- Connects a fuse clip to a wire terminal and carries 30 A. The same part is wanted at both ends of the fuse.
- Datum: middle of the fuse's length, at the mounting panel; y along the fuse, z outwards.
- Clip: its foot, 8 mm wide, is welded on top at y 14. A 2.9 mm screw passes through both into a plastic deck at z 26.
- The deck ends at y 18.2; a plastic wall follows, with a notch 6.7 mm wide at its mouth and 6.2 mm at its floor, which is at z 19.5.
- Terminal: a steel cage, 7.2 mm wide inside and 7.5 mm long, centred at y 30.6. At one end of the fuse the part also shares the cage with another copper strip, whose underside is at z 21. There it reaches the cage through a plastic wire entry, 6.6 mm wide and open from z 15.6 to 21.6, which begins at y 21.8.
- Six in each unit, 120,000 a year.

The clip sits 6.5 mm higher than the terminal, so this is a copper strip bent into a step, stamped and tinned.

The strip is 6 x 1.52 mm. It fits the notch and the cage, fills the height from 19.5 to 21 under the neighbouring strip, and carries 30 A at 3.3 A/mm².

Under the clip it widens to a pad of 8 x 8 mm with a 3.1 mm hole for the screw. Beside the hole 7.4 mm² remain, or 4 A/mm² over a short length, where the clip's welded foot shares the current.

The riser stands at y 20.5, just past the deck, and its outer face stays 0.5 mm short of the wire entry. The far end stops at y 34.3, level with the cage's end. Inside bend radii are 1.3 mm, 0.86 of the thickness. Nothing on it is handed, so turned round it serves the other end of the fuse.

The part in build123d (millimetres):

```python
"""Link strap."""

from build123d import *

STRIP_Z = 21
STRIP_W = 6
DECK_Z = 26
CLIP_Y = 14
STRAP_T, STRAP_R, STRAP_RISER, STRAP_L, PAD_W, PAD_L, CLIP_HOLE = 1.52, 1.3, 20.5, 34.3, 8, 8, 3.1
STRAP_Z = STRIP_Z - STRAP_T


def folded(plane, points, radii, thickness, width):
    """Strip bent along a middle line, with these inside radii."""
    with BuildSketch(plane) as section:
        with BuildLine():
            FilletPolyline(points, radius=[r + thickness / 2 for r in radii])
        trace(line_width=thickness)
    extrude(section.sketch, width / 2, both=True)


STRAP_LINE = [(CLIP_Y - PAD_L / 2, DECK_Z + STRAP_T / 2), (STRAP_RISER, DECK_Z + STRAP_T / 2), (STRAP_RISER, STRAP_Z + STRAP_T / 2), (STRAP_L, STRAP_Z + STRAP_T / 2)]

with BuildPart() as strap:
    folded(Plane.YZ, STRAP_LINE, [STRAP_R] * 2, STRAP_T, STRIP_W)
    with Locations((0, CLIP_Y, DECK_Z + STRAP_T / 2)):
        Box(PAD_W, PAD_L, STRAP_T)
        Hole(CLIP_HOLE / 2, STRAP_T)

result = strap.part
```
